A circuit board lies closely over the earthed metal lid of a mains converter. The soldered tails of its leaded parts point down at the lid, over its mains end and middle, and carry mains voltage. This part keeps the two from touching. Each unit has two mains converters, so 3,000 are needed a year.

Datum in mm: the centre of the lid, which is 61 wide (x) and 116.8 long (y).
- Board underside: 4.5 above the lid.
- Four bosses, 7 diameter, at x ±25.4, y ±53.35. They carry the board and must stay bare.
- Five mains pins, 1 diameter, at x 0, ±10 and ±20, y −43.
- Output pins at y 52.
- It must stay in place while the board is lowered on.

Only 4.5 mm is free, and the tails need most of it. Polyester film of 0.25 mm leaves 4.25 mm and still insulates. It is self-adhesive, so it cannot shift while the board comes down.

The film is as wide as the lid, 61 mm. It runs from the mains end to y 30, a length of 88.4 mm, and so stops short of the output pins and the two bosses beside them.

At the mains end, two corners are cut out 9.5 mm square. The bosses there stand 0.9 mm clear of the film, and the board's supports rest on metal.

The five mains pins pass through 3.6 mm holes. These leave 1.3 mm round each pin, enough to lay the film by hand. Holes and notches keep at least 4 mm of film between them, so it does not tear when peeled from its backing.

CAD program (OpenSCAD, mm):

```openscad
// Converter insulator.

$fn = 96;

CLEAR_D = 3.6;
OVERLAY_T = 0.25;
FULL_BRICK = [61, 116.8];
FULL_PINS = [for (k = [-2:2]) [10 * k, -43]];  // x, y
END_Y = 30;
WINDOW = 19;

linear_extrude(OVERLAY_T)
    difference() {
        translate([-FULL_BRICK[0] / 2, -FULL_BRICK[1] / 2])
            square([FULL_BRICK[0], END_Y + FULL_BRICK[1] / 2]);

        // Corner notches
        for (i = [-1, 1])
            translate([i * FULL_BRICK[0] / 2, -FULL_BRICK[1] / 2])
                square(WINDOW, center = true);

        // Pin clearance
        for (pin = FULL_PINS)
            translate(pin)
                circle(d = CLEAR_D);
    }
```
